A fixed axle is needed for one compound gear in a palm-sized servo's gearbox.

- Datum: the top of the plastic boss that holds the axle. The boss has 1.85 mm of plastic below the datum, and must not be pierced.
- The nylon gear turns on it from 0.05 to 3.35 mm. Its small pinion has a root circle of 2.5 mm and needs at least 0.6 mm of wall, with 0.05 mm of running play on the diameter.
- The plastic roof can steady the axle from 3.95 to 8.1 mm.
- Load at stall: 23 N sideways at 2.1 mm; a third of it in steady use.
- Speed about 870 rpm, greased.
- The gear is dropped on from above.
- 200,000 a year.

The gear's wall sets the diameter: (2.5 − 1.25) / 2 leaves 0.63 mm around a 1.2 mm pin, and the next size up would eat into the 0.6 mm.

Held at both ends, the pin sees 23 × 2.1 × 1.85 / 3.95 = 23 N·mm. Its section modulus is 0.17 mm³, so the stress is about 135 MPa, which is little for steel. Wear under glass-filled nylon matters more, so it is 100Cr6, cut from wire, hardened and ground.

At 9.5 mm long it sits 1.5 mm deep in the boss, leaving 0.35 mm of plastic below, and reaches 8 mm above it. The long reach into the roof keeps it upright, which so short a seat could not do alone.

Both ends have the same 0.15 mm chamfer. It leads the pin into its seat and the gear onto the pin, and the pin can go in either way up.

CAD program (CadQuery, mm):

```python
"""End pin, upright on z = 0. The top of the boss, the brief's datum, lies at z = 1.5."""

import cadquery as cq

END_PIN_D = 1.2
END_PIN_L = 9.5
PIN_CHAMFER = 0.15

result = (
    cq.Workplane("XY")
    .circle(END_PIN_D / 2)
    .extrude(END_PIN_L)
    .edges("%CIRCLE")
    .chamfer(PIN_CHAMFER)
)
```
